Behind the machine room of a plug-in chiller, a removable guard lets out warm air and keeps hands away from a fan. It comes off whenever the condensing unit is serviced.

Datum: floor, under the middle of the cabinet's front frame; x right, y rearward, z up, in mm.

- It closes the space from the base at z = 75 to a cover that starts at z = 364.
- The side walls end at y = 655 in flanges, x 355 to 375 on each side. They take 4.2 mm tapping screws at x = ±365, z = 100 and 335, driven from behind.
- Outer width 750, flush with the sides. The cover above has its rear face at y = 705.
- About 470 m³/h of air at up to 60 °C leaves here, from a condenser centred on x = -80.
- A mains cord of 8.4 mm passes at x = 320, z = 110 in a grommet for a 12 mm hole.
- No opening over 12 mm wide.
- Greasy, damp kitchen air. 1,500 a year.

Air area comes first. The rear face has 14 columns of 21 slots, each 34 x 6 mm: 294 x 204 mm² = 0.060 m². At 470 m³/h the air leaves at about 2.2 m/s, and 21 slots in each side wall add a little more. Six millimetres is half the permitted opening.

The field is shifted 22.5 mm to the left. This brings it nearer to the condenser and leaves plain sheet for the cord's 12 mm hole.

The guard is a channel 50 mm deep in 0.8 mm stainless 304, with 18 mm returns that lie on the side flanges. The four screws sit on these returns, so the rear face has 10 mm holes in line with them for the screwdriver. The guard comes off without removing anything else, and slides back along the cord.

All 336 slots are alike, so a turret punch makes each with one hit of one tool. Webs of 6.2 mm between the rows keep the sheet flat. Four bends finish it.

The part in CadQuery (millimetres):

```python
"""Rear guard."""

import cadquery as cq

SKIN = 0.8
CLEAR_4 = 4.5
DRIVER_HOLE = 10
HALF = 375
BOTTOM = 75
DECK = 365
BACK = 655
REAR = 705
REAR_RETURN = 18
REAR_SPLIT = DECK - 1
REAR_SCREW_X, GUARD_SCREW_Z = 365, (100, 335)
REAR_SLOT, REAR_SLOT_ROWS, REAR_SLOT_PITCH, REAR_SLOT_Z = (34, 6), 21, 12.2, 214
REAR_SLOT_COLUMNS, REAR_COLUMN_PITCH = 14, 45
BOX_ENTRY = 35
CORD_AT = (320, BOTTOM + BOX_ENTRY)
CORD_HOLE = 12


def holes(y, points, d, depth=12):
    """Cutters for round holes along Y, through the sheet at each (x, z) point."""
    return cq.Workplane("XZ", origin=(0, y, 0)).pushPoints(points).circle(d / 2).extrude(depth / 2, both=True)


def rear_channel(bottom, top):
    channel = (
        cq.Workplane("XY", origin=(0, (BACK + REAR) / 2, bottom))
        .rect(2 * HALF, REAR - BACK)
        .extrude(top - bottom)
        .edges("|Z")
        .fillet(2 * SKIN)
        .faces("|Z")
        .shell(-SKIN)
    )
    opening = (
        cq.Workplane("XY", origin=(0, BACK, bottom))
        .rect(2 * (HALF - REAR_RETURN), 4 * SKIN)
        .extrude(top - bottom)
    )
    return channel.cut(opening)


guard = rear_channel(BOTTOM, REAR_SPLIT)
for y, d in ((BACK, CLEAR_4), (REAR, DRIVER_HOLE)):  # the screws are reached through its face
    guard = guard.cut(holes(y, [(s * REAR_SCREW_X, z) for s in (-1, 1) for z in GUARD_SCREW_Z], d))
guard = guard.cut(holes(REAR, [CORD_AT], CORD_HOLE))

side_slots = (
    cq.Workplane("YZ", origin=(0, (BACK + REAR) / 2, REAR_SLOT_Z))
    .rarray(1, REAR_SLOT_PITCH, 1, REAR_SLOT_ROWS)
    .rect(*REAR_SLOT)
    .extrude(HALF + 2 * SKIN, both=True)
)
rear_slots = (  # condenser air outlet
    cq.Workplane("XZ", origin=(-REAR_COLUMN_PITCH / 2, REAR, REAR_SLOT_Z))
    .rarray(REAR_COLUMN_PITCH, REAR_SLOT_PITCH, REAR_SLOT_COLUMNS, REAR_SLOT_ROWS)
    .rect(*REAR_SLOT)
    .extrude(2 * SKIN, both=True)
)

result = guard.cut(side_slots).cut(rear_slots)
```
